Between the handle of a small circuit breaker and the pawl that closes its contacts, this link pushes with up to 24 N over a centre distance of 23.9 mm, and pulls the pawl back afterwards. Heights count from the breaker's middle plane: the handle has a 1.6 mm blind hole from 0.9 to 3.9 mm, the pawl a 1.6 mm through hole from 1.1 to 4.0 mm, and both open toward a cover whose inner face lies at 7.5 mm. Both ends must turn freely for 10,000 operations at -25 to 45 °C, the assembly line can load only from the cover's side, and 2,000,000 links are needed a year.

Both holes open the same way, so a U of round wire does the whole job and drops in from above. The 1.5 mm wire has 0.1 mm of play in the holes.

The crossbar's centre lies 6.5 mm above the middle plane, so its top is 0.25 mm under the cover. The legs stand about 3 mm deep in their holes. The link therefore can't climb out once the cover is on, and needs no heads or clips.

The bends have an inside radius of 1.75 mm. They begin 4.0 mm above the plane, at the mouths of the holes, so only straight wire turns in the bores.

The push runs along the crossbar, some 4 mm above the middle of the holes, and bends the wire: 24 × 4 / 0.33 = 290 MPa. Hard-drawn stainless spring wire carries that without taking a set, and it needs no plating that could wear off in the holes.

CAD program (CadQuery, mm):

```python
"""Link."""

from math import cos, radians, sin
import cadquery as cq

HANDLE = (-59.5, 32)
CRANK_R, CRANK_ANGLE = 6.4, 137  # ends 14 degrees past dead centre: 38 N mm against the handle spring's 7
LINK_D, LINK_LEVEL, LINK_FOOT, LINK_BEND = 1.5, 6.5, 1, 2.5
PIVOT = (-46, 54)
RESET = 15  # switched off, the pawl is drawn back so far from the catch, so that the latch always drops in
PAWL_PIN = (-5.5, 5)
EYE_R = 2.6
EYE_ANGLE = 189


def polar(radius, angle, centre=(0, 0)):
    return centre[0] + radius * cos(radians(angle)), centre[1] + radius * sin(radians(angle))


def on_pivot(point):
    return PIVOT[0] + point[0], PIVOT[1] + point[1]


CRANK = polar(CRANK_R, CRANK_ANGLE, HANDLE)
LINK_EYE = polar(EYE_R, EYE_ANGLE + RESET, on_pivot(PAWL_PIN))
LINK_SPAN = cq.Vector(LINK_EYE) - cq.Vector(CRANK)


def link_path():
    span = LINK_SPAN.Length
    return (
        cq.Workplane("XZ")
        .moveTo(0, LINK_FOOT)
        .lineTo(0, LINK_LEVEL - LINK_BEND)
        .tangentArcPoint((LINK_BEND, LINK_LEVEL), relative=False)
        .lineTo(span - LINK_BEND, LINK_LEVEL)
        .tangentArcPoint((span, LINK_LEVEL - LINK_BEND), relative=False)
        .lineTo(span, LINK_FOOT)
    )


result = (
    cq.Workplane("XY", origin=(0, 0, LINK_FOOT))
    .circle(LINK_D / 2)
    .sweep(link_path())
)
```
